- A dresser's top is built up from a dark grey melamine-faced board, 18 thick, glued over a 27 mm wooden strip. This part finishes its front edge, where the raw board, the wood and the seam between them would show.
- Datum: the lower left corner of that front face. The face is flat, 45 high, with the seam 27 up.
- The built-up top is 1,547 long. Each end already carries a 1 mm strip, flush with the front face and with its long outer edges broken by 0.6 mm, so there are 1,549 mm to cover, including the raw ends of those strips.
- People lean on this edge, brush past it and wipe it with a damp cloth. Its corners are at a child's head height.
- Its colour must match the melamine, also where it gets worn.
- 3,000 a year, at low cost.

The edge needs a tough skin rather than strength, so this is a strip of ABS, 1 mm thick, glued on. ABS is coloured right through, so bevels and scuffs stay grey. A paper edging would show its core at the first bevel.

It is 45 high and covers board, seam and wood in one piece. It runs the full 1,549 mm, lapping the front ends of the two side strips, so no joint shows on the front face.

The two long outer edges are broken by 0.6 mm, which leaves 0.4 of square edge against the board. The ends are bevelled at 45° through the whole thickness: the back is 1,549 long and the face 1,547. That takes the sharp upright corner off the top.

With these bevels alone, the upper and lower corners of the back would stand out at each end as sharp points, 0.6 mm past the bevels of the side strips, and the upper two are at a child's head height. So these four corners have a 0.6 mm bevel in line with the side strips'.

It is glued on 3 mm too wide and some 20 mm too long, as an edge bander can't set finished ends exactly to the ends of the top. The edge bander then trims it flush all round and bevels its long edges. The bevels at its ends are cut next, with a hand trimmer, and those at the four corners last, with a fine file laid on the side strips' bevels.

The model, in CadQuery:

```python
"""Front band.

x = 0 is the middle of its length, y = 0 its outer face, z = 0 its lower edge.
The brief's datum, the lower left corner of the built-up top's front face, is at (-773.5, 1, 0).
"""

import cadquery as cq

WIDTH = 1549
TOP_H = 45
BAND = 1
BAND_EASE = 0.6


def edge_band(length):
    return (
        cq.Workplane("XY")
        .box(length, BAND, TOP_H, centered=(True, False, False))
        .edges("|X and <Y")
        .chamfer(BAND_EASE)
    )


# its bevelled ends break the top's corners
bevelled = (
    cq.Workplane("XY")
    .polyline([
        (-WIDTH / 2 + BAND, 0),
        (WIDTH / 2 - BAND, 0),
        (WIDTH / 2, BAND),
        (-WIDTH / 2, BAND),
    ])
    .close()
    .extrude(TOP_H)
)

# its back corners carry on the bevels of the side strips
cornered = (
    cq.Workplane("XY")
    .box(WIDTH, BAND, TOP_H, centered=(True, False, False))
    .edges("|Y")
    .chamfer(BAND_EASE)
)

result = edge_band(WIDTH).intersect(bevelled).intersect(cornered)
```
